In our steering gear the tooth forces push the rack away from its pinion. Design the pad that slides on the rack's flat back and holds it in mesh.

From the rack's back: a 22.5 mm bore leads straight away from it. The housing is open around the rack, so the bore's wall begins 8 mm off above and below, and 11 mm off in the direction of the rack's travel. From 17 mm off it is threaded M24 x 1.5 for a screw plug, which can be set with its face anywhere from 18 to 22 mm off. A compression spring, 13 mm outside and 16 mm long as fitted, stands on the plug and gives 165 N. The rack may back off by 0.1 mm at most. Its back is 25 mm high, of ground steel, and passes at up to 57 mm/s. The teeth push it back with 0.36 kN in ordinary use and 1.1 kN at peak. Grease is present. 100 a year.

The spring alone can't hold 1.1 kN, so the pad has two tasks: to pass on the spring's 165 N when the steering is lightly loaded, and to act as a solid stop above that. The plug is set 0.1 mm behind the pad. A harder push closes that gap and goes straight through the pad's rim into the plug.

The pad is 20 mm long, in the middle of the plug's range, and 22.3 mm across, so it slides in its bore with 0.2 mm of play. Along the rack's travel the smooth bore holds only 6 mm of its length, from 11 mm behind its face to the plug's thread at 17 mm, yet it doesn't tip: the greased rack drags its face with about a tenth of the push, 11 mm ahead of the bore's edge, which shifts the push 1.1 mm off the middle of a face of 11 mm radius. A 14 mm pocket, 15.9 mm deep, takes the spring and leaves a rim about 4 mm thick. The floor under the spring is 4.1 mm.

The whole round face bears on the rack: 1,100 N on 390 mm² is 2.8 MPa. Phosphor bronze runs well on ground steel at that pressure with grease, and wears in place of the rack. It is turned from bar and drilled, but not to full depth, as the 4.2 mm point of a 14 mm drill would come through the floor; a flat-ended cutter finishes the pocket. Then it is parted off, and the face that runs on the rack is turned smooth.

The part in CadQuery (millimetres):

```python
"""Rack pad. Its spring presses the rack into mesh; the plug behind it is set to 0.1 of play."""

import cadquery as cq

PAD_BORE = 22.5
RACK_PAD_L = 20
PAD_SPRING = (13, 2.2, 16)

r, pocket, floor = PAD_BORE / 2 - 0.1, PAD_SPRING[0] / 2 + 0.5, RACK_PAD_L + 0.1 - PAD_SPRING[2]

result = (
    cq.Workplane("XY")
    .circle(r)
    .extrude(RACK_PAD_L)
    .cut(cq.Workplane("XY", origin=(0, 0, floor)).circle(pocket).extrude(RACK_PAD_L - floor))
)
```
